Fixtures for laser trimming stand on this surface, in a low welded table.
- It lies on three rails, 60 mm wide, along x at y = −400, 0 and 400, and on two cross beams, 100 mm wide, at x = ±1,337. All are measured from the table's centre.
- Upright skirts of 3 mm surround it. Outside they measure 2,780 × 1,620 mm, with each corner cut by 90 mm.
- Work and fixture weigh up to 500 kg on four feet, and one foot may stand on the free long edge. The edge should sag less than 1.5 mm there, measured against the rail.
- Spatter and stray laser light fall on it.
- Number needed: 60 a year.

The welded frame asks for weldable steel, and stray light and spatter for some thickness. I take one S235 plate, laser-cut and painted with the table.

The free edge sets the thickness. It stands 377 mm beyond the outer rail's side, and one foot brings a quarter of 5,000 N, or 1,250 N. If a strip twice as wide as the overhang carries it, 12 mm bends by 1.0 mm at 26 MPa. At 8 mm the sag would be 3.3 mm.

The outline is the skirts' octagon drawn in by 3.1 mm: their thickness and 0.1 mm of play. That gives 2,773.8 × 1,613.8 mm and about 420 kg. Corners are rounded to 6 mm and edges broken by 0.3 mm. There are no holes, so each site can place its own fixtures.

The part in build123d (millimetres):

```python
"""Table top. Lies inside the skirts."""

from build123d import *

EDGE_BREAK = 0.3  # at 45 degrees, on the cut edges of sheets, plates and castings too large to tumble
TABLE = (2780, 1620)
TABLE_CORNER = 90
TABLE_TOP = 12
SKIRT = 3


def outline(plane, points, radius=0, inset=0):
    """Sketch of an anticlockwise polygon, drawn in by inset, with round corners."""
    points = [Vector(point) for point in points]
    inward = [(b - a).normalized().rotate(Axis.Z, 90) for a, b in zip(points, points[1:] + points[:1])]
    with BuildSketch(plane) as sketch:
        Polygon(*[p + (a + b) * inset / (1 + a.dot(b)) for p, a, b in zip(points, inward[-1:] + inward, inward)], align=None)
        if radius:
            fillet(sketch.vertices(), radius)
    return sketch.sketch


def block(plane, points, height, radius=0, taper=0, inset=0, mode=Mode.ADD):
    """Extrudes a polygon along the plane's z."""
    extrude(outline(plane, points, radius, inset), height, taper=taper, mode=mode)


def break_edges(plate):
    """Chamfers the outline of a flat plate on both sides."""
    chamfer(plate.edges().filter_by(Plane.XY), EDGE_BREAK)


x, y, cut = TABLE[0] / 2, TABLE[1] / 2, TABLE_CORNER
with BuildPart() as top:
    block(Plane.XY, [(x - cut, -y), (x, cut - y), (x, y - cut), (x - cut, y), (cut - x, y), (-x, y - cut), (-x, cut - y), (cut - x, -y)], TABLE_TOP, 6, inset=SKIRT + 0.1)
    break_edges(top)

result = top.part
```
